The forearm of a small humanoid hangs from a rotary drive and carries the wrist's actuator. This frame joins the two. Measure from the middle of the drive's output face, downward.

- Output: 14 mm recess, 2.5 mm deep; three M4 threads that start 9 mm behind the face, on 23 mm; a 3 mm dowel on 25 mm, 3.5 mm proud. Leads leave through a 7 mm bore in its middle.
- Wrist actuator: 40 mm across and 36 mm long, centred on the forearm's line, its axis square to that line and 105 mm down. One end is the output and must stay free. The other has four M3 threads, 7 mm deep, on 32 mm.
- The grip is 171 mm down. A side force of 87 N can act there in any direction, and the drive twists with up to 24 N m.
- A slim cover goes over all this, about 80 mm across outside.
- Make 2,000 a year.

The actuator's output end must stay free, so the frame is an L: a head under the drive and one strut down to the actuator's back. I mill it from 6061.

The head is 48 x 33 mm and 6 mm thick, with a 13.97 mm spigot that centres it and an 11 mm hole for the leads. The strut is also 6 mm thick. It widens from 33 mm at the head to a 40 mm round end, which matches the actuator, with four clearance holes for M3.

The 87 N bends the strut hardest across the thin way. At the head's corner it makes 87 x 0.165 = 14.4 N m, and 33 x 6² / 6 = 198 mm³ gives 73 MPa. The full twist alone gives about 70 MPa of shear in the same section, which counts as √3 x 70 = 121 MPa of tension and is the worse of the two. Both at once make √(73² + 3 x 70²) = 142 MPa. 6061-T6 yields near 275 MPa, 1.9 times as much, so a second strut isn't needed, and the leads and the actuator's plug stay easy to reach.

The part in FreeCAD (millimetres):

```python
"""Forearm frame. From the twist's output at z = 0 down to the wrist actuator, whose back lies on the strut."""

import math
import FreeCAD as App
import Part
from FreeCAD import Vector

FOREARM = 210
ELBOW_REACH = 45

# The small joint module. Its output face is z = 0, and depths count back from there.
stack, coil, gear_end = 14, 4, 25
# the output's bolts, pilot, mating diameter and dowel
out_circle, out_screw, out_count = 23, 4, 3
pilot, flange = 14, 33
dowel_circle, dowel_angle = 25, 85
stack_at = gear_end + 0.5 + coil
coil_end = stack_at + stack + coil
length = coil_end + 12.5

REAR_ANGLES = range(45, 360, 90)
SPIGOT = 2.2
SPIGOT_PLAY = 0.03
DOWEL_SLIP = 3.03
ARM_T = 6
MINI_D = 40
MINI_L = 36
MINI_REAR = 32
TWIST = ELBOW_REACH + length
X = Vector(1, 0, 0)
Z = Vector(0, 0, 1)
CLEAR = {3: 3.4, 4: 4.5}


def ring(d, angles):
    return [(d / 2 * math.cos(math.radians(a)), d / 2 * math.sin(math.radians(a))) for a in angles]


def out_spots():
    """The output's bolts. None lies on +x."""
    step = 360 // out_count
    return ring(out_circle, range(step // 2, 360, step))


def eye(origin, r, points, amount):
    """A round eye about the origin, whose tangents run out to points, given anticlockwise in y and z. It is extruded along x."""
    first, last = (math.atan2(y, x) + way * math.acos(r / math.hypot(x, y)) for (x, y), way in ((points[0], -1), (points[-1], 1)))
    start, end, far = (origin + Vector(0, r * math.cos(a), r * math.sin(a)) for a in (first, last, last + (first - last) % math.tau / 2))
    corners = [start] + [origin + Vector(0, y, z) for y, z in points] + [end]
    edges = Part.makePolygon(corners).Edges + [Part.Arc(end, far, start).toShape()]
    return Part.Face(Part.Wire(edges)).extrude(X * amount)


def spigot(d, height=SPIGOT, lead=0.4):
    post = Part.makeCylinder(d / 2, height - lead)
    return post.fuse(Part.makeCone(d / 2, d / 2 - lead, lead, Vector(0, 0, height - lead)))


inner, half, wrist = -MINI_L / 2, flange / 2, TWIST - FOREARM
wrist = -wrist if wrist > 0 else wrist
width = ARM_T - inner

strut = eye(Vector(inner - ARM_T, 0, wrist), MINI_D / 2, [(half, -wrist - ARM_T), (half, -wrist), (-half, -wrist), (-half, -wrist - ARM_T)], ARM_T)
plate = Part.makeBox(width - inner, 2 * half, ARM_T, Vector(inner, -half, -ARM_T))
frame = strut.multiFuse([plate, spigot(pilot - SPIGOT_PLAY)]).removeSplitter()

# What a link has where it is screwed to an output
holes = [Part.makeCylinder((pilot - 3) / 2, ARM_T + SPIGOT, Vector(0, 0, -ARM_T), Z)]
holes += [Part.makeCylinder(CLEAR[out_screw] / 2, ARM_T, Vector(x, y, -ARM_T), Z) for x, y in out_spots()]
holes += [Part.makeCylinder(DOWEL_SLIP / 2, ARM_T, Vector(x, y, -ARM_T), Z) for x, y in ring(dowel_circle, [-dowel_angle])]

holes += [Part.makeCylinder(CLEAR[3] / 2, ARM_T, Vector(inner - ARM_T, y, wrist + z), X) for y, z in ring(MINI_REAR, REAR_ANGLES)]

result = frame.cut(holes).removeSplitter()
Part.show(result)
```
